The owner pushes the pool hose onto this part, which turns with the hose on top of a pool cleaner.

1. Hose: a soft cuff for standard 38 mm pool hose, 30 mm deep and 43 mm outside. It must seal by hand pressure alone and stop at a set depth.
2. Below, the part is pressed for good onto a stiff sleeve, 30.4 mm across and 18 mm long, that rises from a shoulder 32.4 mm across. From 7.5 to 12.5 mm above the shoulder the sleeve has a groove 0.65 mm deep, ramped below and square at its upper edge, with a 0.2 mm bevel in the corner where that edge meets the groove's floor.
3. A fixed nut ends 0.6 mm below the shoulder; don't touch it.
4. Pull along the axis: 60 N, when the cleaner is lifted out full of water.
5. It sees sun and chlorinated water.
6. 30,000 a year.

Standard hose sets the upper end. It tapers from 38 to 38.7 mm over the cuff's 30 mm, so the soft cuff tightens as it goes on, and a 5 mm lead-in starts it. A bead 39.6 mm across stops it.

The lower end has to snap over the sleeve once. A ring inside the bore, 29.2 mm across, rides over the sleeve with 4% of stretch, which polypropylene takes easily; the grade is UV-stabilised. The ring is ramped for entry and square above. Under 60 N its upper corner meets the groove's bevel first and beds in there: at polypropylene's yield of some 30 MPa, 3 mm² carry the pull, a band 0.03 mm wide. Should the corner wear or climb the bevel, the ring rises only 0.1 mm to the flat edge, where 42 mm² hold it at 1.4 MPa.

I injection mould it with the parting line at the bead, so that no line crosses the hose's seat, where it would leak. Two core pins meet at the snap ring, which therefore needn't be stripped. The lower end rests on the shoulder and so stays clear of the nut.

CAD program (CadQuery, mm):

```python
"""Hose spigot. Snaps onto the stem and turns with it; its taper takes the cuff of a 38 mm pool hose."""

import math
import cadquery as cq

DRAFT = 0.6
CHAMFER = 0.5
STEM_R = 15.2
STEM_L = 18
SNAP_FROM = 8
SNAP_L = 4
SNAP_H = 0.65
SNAP_LAND = 0.8
SPIGOT_NECK_R, SPIGOT_NECK_L, SPIGOT_BEAD_R, SPIGOT_BEAD_T = 17.5, 17, 19.8, 3
HOSE_D, SPIGOT_L, SPIGOT_TAPER, SPIGOT_WALL = 38, 35, 0.35, 2.4  # for the cuff of a 38 mm pool hose: a lead-in, then from 38 up to 38.7 at the root
CUFF_L = 30


def slope(degrees):
    return math.tan(math.radians(degrees))


def profile(*corners):
    """A section of (radius, height) corners, to be revolved about z."""
    return cq.Workplane("XZ").polyline(corners).close()


bead, fit = SPIGOT_NECK_L, STEM_R + 0.05
cuff, top = bead + SPIGOT_BEAD_T, bead + SPIGOT_BEAD_T + SPIGOT_L
tip = HOSE_D / 2
spigot = profile(
    (fit + CHAMFER, 0), (SPIGOT_NECK_R, 0), (SPIGOT_NECK_R + 0.2, bead - 1), (SPIGOT_BEAD_R, bead + 1),
    (SPIGOT_BEAD_R, cuff), (tip + SPIGOT_TAPER, cuff), (tip, cuff + CUFF_L), (tip - 0.8, top), (tip - SPIGOT_WALL + 0.4, top),
    (tip - SPIGOT_WALL, cuff), (fit + 0.1, STEM_L), (fit, SNAP_FROM + SNAP_L),
    (fit - SNAP_H, SNAP_FROM + SNAP_L - 0.05), (fit - SNAP_H, SNAP_FROM + SNAP_L - SNAP_LAND),
    (fit, SNAP_FROM + CHAMFER), (fit + SNAP_FROM * slope(DRAFT), CHAMFER),
).revolve(360, (0, 0, 0), (0, 1, 0))

result = spigot
```
